To go astern, a waterjet needs a deflector that swings down behind its nozzle. From the pivot axis, the stream's axis is 50 mm lower, and the 128 mm outlet ends 210 mm aft and steers 27° each way. Pivot pins of 20 mm stand on boss faces 164 mm to each side. A link pair, 15 mm apart and centred 172 mm to one side, pulls with 11.7 kN on a 16 mm pin 160 mm from the pivot. The stroke of 160 mm must swing the piece 60° clear of the stream. A 35 mm steering stock rises 100 mm aft of the pivot. The stream should go forward and 30 to 40° down. Seawater; 20 a year, half with the link to port.

Curved scoops, arms and bosses in one piece call for a casting, and 20 a year suit sand. A356 fills well and stands seawater with an anode, for which there is a boss on the back.

Two part-spheres side by side, 122 mm in inside radius, split the stream and turn it forward. Only one arm is pulled, so the other's share crosses the scoops in torsion. They are therefore 18 mm thick, and their walls end wholly in the heels of the 32 mm arms. Both arms have a link hole, so one casting serves either side.

The arms' fronts are milled to 12 mm tongues in one set-up. With 1 mm bush flanges, the linked tongue has 0.5 mm of play to the links on both sides. Its two bushes, backed over 10 mm together, see 11,700 / (16 × 10) = 73 MPa. A 42 mm notch clears the stock when the bucket is up.

The part in CadQuery (millimetres):

```python
"""Bucket. Two scoops that split the stream and throw it ahead 30 to 40 degrees down, under the hull; drawn lowered, its pivot at the origin."""

import math
import cadquery as cq

DRAFT = 1.5
PIVOT_X = 680
STOCK_D = 35
BUCKET_X = 580
BUCKET_LIFT = 60
ARM_Y = 172
ARM_T = 32
TONGUE_T, TONGUE_DEPTH = 12, 56  # the front of each arm, with pivot and horn, is milled on both faces
BUCKET_SEAT = 23
HORN_SEAT = 18
SCOOP_R, SCOOP_AT, SCOOP_TILT, SCOOP_RIM, HORN_R = 140, (260, 52, -90), 30, 22, 160
SCOOP_WALL = 18  # the ram pulls one arm, so the scoops carry the other's share in torsion
ARM_HEEL = (100, -74, 46)  # x, foot and top of each arm's aft edge from the scoops' centre: it takes the whole end of their wall
HORN = (-HORN_R * math.sin(math.radians(BUCKET_LIFT / 2)), -HORN_R * math.cos(math.radians(BUCKET_LIFT / 2)))
SIDES = (-1, 1)
AFT = (1, 0, 0)

ARM_FRONT = (cq.Vector(-22, 0, 26), cq.Vector(HORN[0] - 36, 0, HORN[1] - 24))  # top and foot of the front edge of the bucket's arms
BUCKET_ANODE = (SCOOP_AT[0] + SCOOP_R + 12, SCOOP_AT[1], SCOOP_AT[2])


def boss(point, diameter, depth):
    """A drafted boss ahead from this point, its face aft."""
    x, y, z = point
    root = diameter / 2 + depth * math.tan(math.radians(DRAFT))
    return cq.Workplane(obj=cq.Solid.makeCone(root, diameter / 2, depth, cq.Vector(x - depth, y, z), cq.Vector(*AFT)))


ARM_SLOPE, STOCK_NOTCH = math.tan(math.radians(1.1)), STOCK_D + 7
SCOOPS = [cq.Plane((SCOOP_AT[0], side * SCOOP_AT[1], SCOOP_AT[2]), (-1, 0, 0), (0, -1, 0)) for side in SIDES]
TONGUE_TIPS = cq.Plane(
    (ARM_FRONT[0] + ARM_FRONT[1]) * 0.5,
    ARM_FRONT[0] - ARM_FRONT[1],
    (ARM_FRONT[0] - ARM_FRONT[1]).cross(cq.Vector(0, 1, 0)),
)  # x up the front edge, z ahead of it


def spheres(radius):
    """A sphere at the centre of each scoop."""
    right, left = [cq.Workplane(plane).sphere(radius) for plane in SCOOPS]
    return right.union(left)


def bucket_hollow():
    """The inside of the scoops, and all that lies ahead of their tilted rim."""
    ahead = (
        cq.Workplane("XY", origin=(SCOOP_AT[0], 0, SCOOP_AT[2]))
        .transformed(rotate=(0, 90 - SCOOP_TILT, 0))
        .workplane(offset=SCOOP_RIM)
        .rect(3 * SCOOP_R, 3 * SCOOP_R)
        .extrude(-2 * SCOOP_R)
    )
    # the stock stands in this notch when the bucket is up; it lies above the stream
    notch = (
        cq.Workplane("XY")
        .transformed(rotate=(0, BUCKET_LIFT, 0))
        .center(PIVOT_X - BUCKET_X - STOCK_NOTCH / 2, 0)
        .slot2D(2 * STOCK_NOTCH, STOCK_NOTCH)
        .extrude(3 * SCOOP_R)
    )
    return spheres(SCOOP_R - SCOOP_WALL).union(ahead).union(notch)


def bucket_arms():
    (middle, _, drop), (heel, foot, top) = SCOOP_AT, ARM_HEEL
    side = [(p.x, p.z) for p in ARM_FRONT] + [
        (middle, HORN[1] - 32),
        (middle + heel, drop + foot),
        (middle + heel, drop + top),
        (middle, 32),
    ]
    plan = [
        (middle + x, ARM_Y + way * (ARM_T / 2 - abs(x) * ARM_SLOPE))
        for way in SIDES
        for x in (-390, 0, heel + 7)[::-way]
    ]
    return (
        cq.Workplane("XZ", origin=(0, ARM_Y + ARM_T, 0))
        .polyline(side)
        .close()
        .extrude(2 * ARM_T)
        .edges("|Y")
        .sort(lambda e: e.Center().x)[:2]
        .fillet(16)
        .intersect(cq.Workplane("XY", origin=(0, 0, -2 * SCOOP_R)).polyline(plan).close().extrude(4 * SCOOP_R))
        .mirror("XZ", union=True)
    )


def bucket_scoops():
    # they end inside the arms
    between = cq.Workplane("XY", origin=(SCOOP_AT[0], 0, SCOOP_AT[2])).box(3 * SCOOP_R, 2 * ARM_Y, 3 * SCOOP_R)
    return spheres(SCOOP_R).intersect(between).union(boss(BUCKET_ANODE, 36, 27))


tongue_sides = (
    cq.Workplane(TONGUE_TIPS)
    .pushPoints([(0, side * ARM_Y + way * (TONGUE_T + ARM_T) / 2) for side in SIDES for way in SIDES])
    .box(2 * HORN_R, ARM_T, 2 * TONGUE_DEPTH)
)

result = (
    bucket_scoops()
    .cut(bucket_hollow())
    .union(bucket_arms())
    .cut(tongue_sides)
    .cut(cq.Workplane("XZ").cylinder(400, BUCKET_SEAT / 2))
    .cut(cq.Workplane("XZ", origin=(HORN[0], 0, HORN[1])).cylinder(400, HORN_SEAT / 2))
    .cut(cq.Workplane("YZ", origin=BUCKET_ANODE).circle(6 / 2).extrude(-14))
)
```
